Each drive wheel of a 40 kg indoor robot hangs on a swing arm. This piece joins the arm's pivot to the underside of the chassis. Measure down from the chassis, and sideways from the arm's middle.

- Pivot pin: 9.96 mm in diameter, level, its axis 25 mm down. A clip outside each ear holds it; the clips' grooves leave 42.2 mm between them for the fork.
- Arm: 26 mm wide over its bushes' flanges, with 11 mm of material round the pin's axis; it swings 5.6 degrees each way.
- Chassis: 3 mm steel with four 4.5 mm holes, 17 mm to either side and 8.5 mm ahead and behind; screws come from above.
- Worst load: the robot tips onto one wheel, 392 N acting 40 mm outside the arm's middle, which twists the pivot with 15.7 N m.
- The floor is 70 mm down; keep at least 25 mm above it.
- 1,200 a year.

The twist matters more than the weight. Two ears about 34 mm apart take 15.7 N m as some 460 N each, and on 10 mm of pin and 7.85 mm of ear that is 6 MPa. Aluminium 6061-T6 carries it easily.

I mill the fork from bar, because the pin needs both holes in one line, and a block has no weld to distort them. The slot is 26.3 mm wide, so the arm has 0.3 mm of side play.

At 42 mm overall the ears stand right under the chassis holes. The M4 threads therefore run 11 mm down into solid ear, not into the 4 mm floor between them, and stop well short of the pin's hole. In the worst case two screws share 460 N.

The ears end 10 mm beyond the pin's axis, which leaves 5 mm below the hole and 35 mm to the floor.

The model, in build123d:

```python
"""Pivot fork, upside down: z = 0 is the face against the chassis, and z grows toward the floor."""

import math
from build123d import *

X = Vector(1, 0, 0)
Z = Vector(0, 0, 1)
CUT = Mode.SUBTRACT
PITCH = {3: 0.5, 4: 0.7, 5: 0.8, 6: 1, 8: 1.25, 16: 1, 22: 1.5, 25: 1.5}
PIVOT_Z = 45
PIN_D = 10
FORK_GAP, FORK_W, FORK_L, FORK_H, FORK_FLOOR, FORK_R = 26.3, 42, 26, 35, 4, 2
FORK_SCREWS = [(x, y) for x in (-17, 17) for y in (-8.5, 8.5)]
CHASSIS_Z = 70


def level(z):
    return Plane.XY.offset(z)


def front(y):
    """Sketch plane x, z at y; it faces forward."""
    return Plane.XZ.offset(-y)


def side(x):
    """Sketch plane y, z at x."""
    return Plane.YZ.offset(x)


def outline(plane, corners, grow=0.0):
    """A face from corners (u, v, radius), moved outward by grow."""
    points = [Vector(u, v) for u, v, _ in corners]
    hand = math.copysign(1, sum(a.cross(b).Z for a, b in zip(points, points[1:] + points[:1])))
    turns = []
    for k, p in enumerate(points):
        a, b = (p - points[k - 1]).normalized(), (points[(k + 1) % len(points)] - p).normalized()
        p += (a + b).cross(Z) * (hand * grow / (1 + a.dot(b)))
        half = math.radians(a.get_angle(b)) / 2
        r = corners[k][2] and max(corners[k][2] + grow * hand * math.copysign(1, a.cross(b).Z), 0.5)
        turns.append([p - a * r * math.tan(half), p + (b - a).normalized() * r * (1 / math.cos(half) - 1), p + b * r * math.tan(half)] if r else [p])
    edges = []
    for turn, following in zip(turns, turns[1:] + turns[:1]):
        if len(turn) > 1:
            edges.append(Edge.make_three_point_arc(*turn))
        if (following[0] - turn[-1]).length > 1e-6:
            edges.append(Edge.make_line(turn[-1], following[0]))
    return plane * Face(Wire(edges))


def oblong(w, h, r=0, u=0, v=0):
    return [(u + a * w / 2, v + b * h / 2, r) for a, b in ((1, -1), (1, 1), (-1, 1), (-1, -1))]


def rod(at, way, d, length, draft=0.0):
    """A cylinder from a point, or a cone that widens by draft."""
    plane = Plane(Vector(at), z_dir=way)
    return Solid.make_cone(d / 2, d / 2 + length * math.tan(math.radians(draft)), length, plane) if draft else Solid.make_cylinder(d / 2, length, plane)


def drill(plane, points, d, depth):
    """Holes that go into the piece behind the plane (before it, if depth is negative)."""
    add([rod(plane.from_local_coords(p[:2]), plane.z_dir * -math.copysign(1, depth), d, abs(depth)) for p in points], mode=CUT)


def tap(plane, points, d, depth):
    """Blind threads that go into the piece behind the plane, with the tap drill's run-out and point."""
    core, deep = (d - PITCH[d]) / 2, depth + 3 * PITCH[d]
    shape = Solid.revolve(outline(Plane.XZ, [(r, -z, 0) for r, z in ((0, 0), (d / 2, 0), (d / 2, depth), (core, depth), (core, deep), (0, deep + 0.6 * core))]), 360, Axis.Z)
    add([plane * Pos(*p[:2]) * shape for p in points], mode=CUT)


def under(z):
    """A level plane that faces down, for patterns that are symmetric in x."""
    return Plane((0, 0, z), x_dir=-X, z_dir=-Z)


def pad(plane, corners, depth, mode=Mode.ADD):
    extrude(outline(plane, corners), abs(depth), dir=plane.z_dir * math.copysign(1, depth), mode=mode)


high = CHASSIS_Z - PIVOT_Z
with BuildPart() as fork:
    pad(level(0), oblong(FORK_W, FORK_L, FORK_R), FORK_H)
    pad(front(FORK_L / 2), oblong(FORK_GAP, FORK_H, FORK_R, 0, FORK_FLOOR + FORK_H / 2), FORK_L, CUT)
    drill(side(FORK_W / 2), [(0, high)], PIN_D, FORK_W)
    tap(under(0), FORK_SCREWS, 4, 11)

result = fork.part
```
